Removable braces stiffen the two posts of a towing model, which are 40 × 40 × 3 mm stainless tube with 5 mm corner radii, and each post needs two seats for them: four a year. A seat is fixed for good to the middle of the post's aft face. An aluminium bracket, 10 mm thick with two 9 mm holes 24 mm apart along the post, is then attached and removed from outside.

Before the brackets go on, the hull's cover is lowered over the post. Its opening reaches 32 mm aft of the post's centre and is 45 mm wide at the aft post. In an emergency stop the bracket brings about 1 kN square to the face and 2.8 kN along the post. The lower seats stand in fresh water.

The post's wall is closed and cannot take a nut, so the seat has to bring its own threads. I use 316 flat bar, which welds to the stainless post, sawn to 50 × 25 × 10 mm, drilled and tapped.

The thickness is a balance. From the post's face at 20 mm to the cover's edge at 32 mm there are 12 mm, so a 10 mm pad passes with 2 mm to spare. Those 10 mm also give an M8 thread more than one diameter of engagement.

Two M8 holes stand 12 mm either side of the centre. If the screws alone carried the force along the post, each would see 1,400 / 36.6 = 38 MPa. The 25 mm width stays on the flat of the tube and leaves room for a weld along each side.

The part in FreeCAD (millimetres):

```python
"""Brace pad. z = 0 lies on the post's aft face, 20 mm from the post's centre, and z points aft; x runs down the post from the pad's middle."""

import FreeCAD as App
import Part
from FreeCAD import Vector

BRACKET_SCREWS = (24, 48)
BRACE_PAD = (50, 25, 10)

PAD_DOWN = sum(BRACKET_SCREWS) / 2
BRACE_PAD_HOLES = [(Vector(down - PAD_DOWN, 0, -3), 8, BRACE_PAD[2] + 6) for down in BRACKET_SCREWS]  # tapped M8, right through

length, width, thickness = BRACE_PAD
pad = Part.makeBox(length, width, thickness, Vector(-length / 2, -width / 2, 0))
for place, d, depth in BRACE_PAD_HOLES:
    pad = pad.cut(Part.makeCylinder(d / 2, depth, place))

result = pad
Part.show(result)
```
